Design the short post that holds a cup anemometer, a camera and a lamp above the roof of an outdoor station.

- Roof: a flat round pad for a foot of up to 74 mm, with four pilot holes for 2.9 mm screws on a 60 mm circle, at 45° to the camera's view. The leads come up inside that circle, and water must not follow them down.
- Seal: a 46 × 2 mm O-ring.
- Anemometer: 46 mm foot with its own gasket, two M3 screws 22 mm apart from below, lead in the middle. It sits 92 mm above the roof pad.
- Camera: 16 mm barrel, 70 mm up. Lamp: 10 mm barrel, 46 mm up. Both look the same way and are bonded in.
- A knock of 50 N at 120 mm height does no harm.
- Sun, rain and frost for years; 4,000 a year.

The leads need a dry way up, so the mast is a hollow post, open at the foot and closed at the top. I mould it in ASA for the weather. It is 44 mm across at the foot with a 2.5 mm wall, and it tapers by 0.8° a side so that it leaves the mould. A knock of 50 N at 120 mm makes 6 N m, which is about 2 MPa in the wall.

The foot is a 72 mm flange, 3.5 mm thick. A groove 1.5 mm deep in its underside squeezes the 2 mm O-ring by a quarter. The groove lies inside the screw circle, so water at the screws stays outside the seal. The knock loads the foot most where the groove leaves 2 mm. As the post tips over its edge, one screw holds up to 85 N, 7.35 mm outside the groove's inner wall. Over a quarter of the ring, 36 mm long, that makes about 26 MPa. ASA yields at about 45 MPa, so the foot holds.

The camera's and lamp's holes face the same way, so one slide in the mould forms both. The plastic enters at the middle of the top. The 8 mm hole for the anemometer's lead is drilled there afterwards and takes the gate mark away. A shallow line runs down each side, and a raised strip down the back.

CAD program (FreeCAD, mm):

```python
"""Wind mast."""

import math

import FreeCAD as App
import Part
from FreeCAD import Vector

SIDES = (1, -1)
CORNERS = ((1, 1), (-1, 1), (-1, -1), (1, -1))
MAST_H = 92
MAST_D = 44
MAST_FLANGE = 72
MAST_PCD = 60
MAST_WALL = 2.5
MAST_EYES, MAST_BORE, MAST_DRAFT = (70, 46), 8, 0.8  # camera, lamp and the hole for the wind sensor's lead
MAST_FOOT, MAST_STRIP, MAST_SEAM = 3.5, (6, 16, 78), 0.5  # its flange, the raised strip on its back, and the seam down each side
MAST_RING, MAST_GROOVE = (46, 2), (2.7, 1.5)  # O-ring 46 x 2, squeezed by 25 %


def tan(degrees):
    return math.tan(math.radians(degrees))


def polar(radius, count, start=0):
    angles = [math.radians(start + k * 360 / count) for k in range(count)]
    return [(radius * math.cos(a), radius * math.sin(a)) for a in angles]


def oblong(width, height, radius, z, u=0, v=0):
    """A rounded rectangle at height z."""
    arcs = []
    for k, (a, b) in enumerate(CORNERS):
        centre = Vector(u + a * (width / 2 - radius), v + b * (height / 2 - radius), z)
        turns = [math.radians(90 * k + t) for t in (0, 45, 90)]
        arcs.append([centre + Vector(radius * math.cos(t), radius * math.sin(t), 0) for t in turns])
    edges = []
    for this, following in zip(arcs, arcs[1:] + arcs[:1]):
        edges.append(Part.Arc(*this).toShape())
        edges.append(Part.LineSegment(this[-1], following[0]).toShape())
    return Part.Wire(edges)


def taper(width, height, radius, z0, z1, draft=1.0, u=0, v=0):
    """A rounded block that has these sizes at z0 and draws in toward z1."""
    less = abs(z1 - z0) * tan(draft)
    low = oblong(width, height, radius, z0, u, v)
    high = oblong(width - 2 * less, height - 2 * less, max(radius - less, 0.2), z1, u, v)
    return Part.makeLoft([low, high], True, True)


def post(d, z0, z1, draft=1.0, u=0, v=0):
    """A round boss or hole that has this diameter at z0 and draws in toward z1."""
    long = z1 - z0
    return Part.makeCone(d / 2, d / 2 - long * tan(draft), long, Vector(u, v, z0))


def rod(d, z0, z1, u=0, v=0):
    return Part.makeCylinder(d / 2, z1 - z0, Vector(u, v, z0))


MAST_SCREWS = polar(MAST_PCD / 2, 4, 45)
MAST_EYE_HOLES = list(zip(MAST_EYES, (16.1, 10.1)))


def mast_room(wall=MAST_WALL):
    room = post(MAST_D - 2 * wall, 0, MAST_H - wall, MAST_DRAFT)
    rim = [e for e in room.Edges if abs(e.CenterOfMass.z - (MAST_H - wall)) < 1e-4]
    return room.makeFillet(MAST_WALL / 2, rim)


def mast_seam(side):
    """The notch down one side of the mast."""
    wires = []
    for z in (MAST_FOOT + MAST_WALL, MAST_H):
        middle = side * (MAST_D / 2 - z * tan(MAST_DRAFT))
        points = [Vector(x, y + middle, z) for x, y in polar(MAST_SEAM, 4)]
        wires.append(Part.makePolygon(points + points[:1]))
    return Part.makeLoft(wires, True, True)


def mast_moulding():
    mast = post(MAST_D, 0, MAST_H, MAST_DRAFT).fuse(post(MAST_FLANGE, 0, MAST_FOOT, 5)).removeSplitter()
    # the inside corner between mast and flange
    inside = [e for e in mast.Edges if abs(e.CenterOfMass.z - MAST_FOOT) < 1e-4 and e.Length < math.pi * MAST_D]
    mast = mast.makeFillet(MAST_WALL / 2, inside)
    # turn the start of the round faces clear of the strip, so that it does not split them
    mast.rotate(Vector(0, 0, 0), Vector(0, 0, 1), 45)

    for s in SIDES:
        mast = mast.cut(mast_seam(s))
    mast = mast.fuse(taper(*MAST_STRIP[:2], 1, 0, MAST_STRIP[2], MAST_DRAFT, MAST_D / 2 - 2.4)).removeSplitter()

    r, (wide, deep) = sum(MAST_RING) / 2, MAST_GROOVE
    groove = rod(2 * r + wide, 0, deep).cut(rod(2 * r - wide, 0, deep))
    mast = mast.cut(mast_room()).cut(groove)

    holes = [rod(3.2, 0, 4, *p) for p in MAST_SCREWS]
    holes += [rod(3.4, MAST_H - 3, MAST_H, 0, s * 11) for s in SIDES]
    holes += [Part.makeCylinder(d / 2, 30, Vector(0, 0, z), Vector(-1, 0, 0)) for z, d in MAST_EYE_HOLES]
    for hole in holes:
        mast = mast.cut(hole)
    return mast


mast = mast_moulding().cut(rod(MAST_BORE, MAST_H - MAST_WALL, MAST_H))

result = mast.removeSplitter()
Part.show(result)
```
